A pump diaphragm is a nitrile sheet 3 mm thick. Rubber alone would stretch under the gas, so it needs a reinforcement moulded into the middle of its thickness. Design that reinforcement.

Sizes are from the diaphragm's axis and the mid-plane of its rim:
- The rubber's rim is 197 mm across, clamped outside a radius of 75 mm. Eight M8 fasteners pass through it on a 178 mm circle, the first at 22.5 degrees.
- Clamp plates 88 mm across hold the centre, round a 24 mm hub. At mid-stroke the centre lies 5.7 mm to the gas side.
- The centre moves 16 mm each way, 550 strokes a minute or more.
- Up to 8.6 bar on one side with nothing on the other.
- No edge may be exposed to liquid at the outer rim.
- Quantity: 4,000 a year.

The sheet has to bend freely but hardly stretch, so I use nylon fabric, 0.5 mm thick. It is heat-set over a form and then trimmed at the rim and holes, so it enters the rubber mould already in shape.

A flat sheet would be too short. At the inward end of the stroke, the straight line from the plate's edge to the clamped rim is √(31² + 21.7²) = 37.8 mm, against 31 mm across. I therefore form a ring-shaped wave between them. It peaks near a radius of 60 mm on the liquid side, with 8 mm bends, and gives about 39.5 mm of fabric. The diaphragm rolls through its stroke without being pulled tight.

The fabric runs inward to the hub and outward under the rim clamp, so both clamps grip it. It stops 1.5 mm short of the rubber's edge, which keeps it covered there. Eight 9 mm holes clear the fasteners.

The part in FreeCAD (millimetres):

```python
"""Diaphragm ply. Nylon fabric in the middle of the rubber carries the pressure"""

from math import copysign, cos, radians, sin
import FreeCAD as App
import Part
from FreeCAD import Vector

CLEAR = {6: 6.6, 8: 9, 10: 11}


def pair(x, y):
    return [(x, y), (-x, y)]


def four(x, y):
    return pair(x, y) + pair(x, -y)


END_X = 60
HUB_X = 59
RIM_R = 98.5
BOLT_R = 89
INNER_L = 30
BOLT_A, BOLT_B = BOLT_R * sin(radians(22.5)), BOLT_R * cos(radians(22.5))
RIM_SCREWS = four(BOLT_A, BOLT_B)
RIM_BOLTS = four(BOLT_B, BOLT_A)
FREE_R = 75
STROKE, DIAPHRAGM, DIAPHRAGM_GAP, PLY, PLY_MARGIN = 32, 3, 2.4, 0.5, 1.5
PLATE_R = 44
PLATE_HUB = 12
INNER_PLATE = 5
BUMPER_L = 4
DIAPHRAGM_X = END_X + INNER_L
PLATE_X = HUB_X + BUMPER_L + STROKE / 2
CLAMP_X = PLATE_X + INNER_PLATE + DIAPHRAGM
PLY_X = DIAPHRAGM_X + DIAPHRAGM_GAP / 2
DISH = CLAMP_X - DIAPHRAGM / 2 - PLY_X
CONVOLUTION, CONVOLUTION_R = [(PLATE_R + 0.5, DISH), (60, 12.5), (FREE_R - 2, 0)], 8


def bends(points, radius, offset):
    """Start, middle and end of each corner arc, offset to the left of the line"""
    points = [Vector(x, 0, z) for x, z in points]
    arcs = []
    for before, corner, after in zip(points, points[1:], points[2:]):
        u = (corner - before).normalize()
        v = (after - corner).normalize()
        left = copysign(1, u.x * v.z - u.z * v.x)
        inward = (v - u).normalize()
        centre = corner + inward * (radius / cos(u.getAngle(v) / 2))
        r = radius - left * offset
        start = centre - Vector(-u.z, 0, u.x) * (left * r)
        end = centre - Vector(-v.z, 0, v.x) * (left * r)
        arcs.append((start, centre - inward * r, end))
    return arcs


thickness = PLY
margin = PLY_MARGIN
half = thickness / 2
line = [(PLATE_HUB, DISH), *CONVOLUTION, (RIM_R - margin, 0)]

hub_top = Vector(PLATE_HUB, 0, DISH + half)
hub_bottom = Vector(PLATE_HUB, 0, DISH - half)
rim_top = Vector(RIM_R - margin, 0, half)
rim_bottom = Vector(RIM_R - margin, 0, -half)

profile = []
last = hub_top
for start, middle, end in bends(line, CONVOLUTION_R, half):
    profile += [Part.LineSegment(last, start), Part.Arc(start, middle, end)]
    last = end
profile += [Part.LineSegment(last, rim_top), Part.LineSegment(rim_top, rim_bottom)]
last = rim_bottom
for start, middle, end in reversed(bends(line, CONVOLUTION_R, -half)):
    profile += [Part.LineSegment(last, end), Part.Arc(end, middle, start)]
    last = start
profile += [Part.LineSegment(last, hub_bottom), Part.LineSegment(hub_bottom, hub_top)]

holes = [
    Part.makeCylinder(CLEAR[8] / 2, DIAPHRAGM, Vector(x, y, 0), Vector(0, 0, way))
    for x, y in RIM_SCREWS + RIM_BOLTS
    for way in (1, -1)
]

face = Part.Face(Part.Wire([curve.toShape() for curve in profile]))
sheet = face.revolve(Vector(0, 0, 0), Vector(0, 0, 1), 360).cut(holes)

result = sheet
Part.show(result)
```
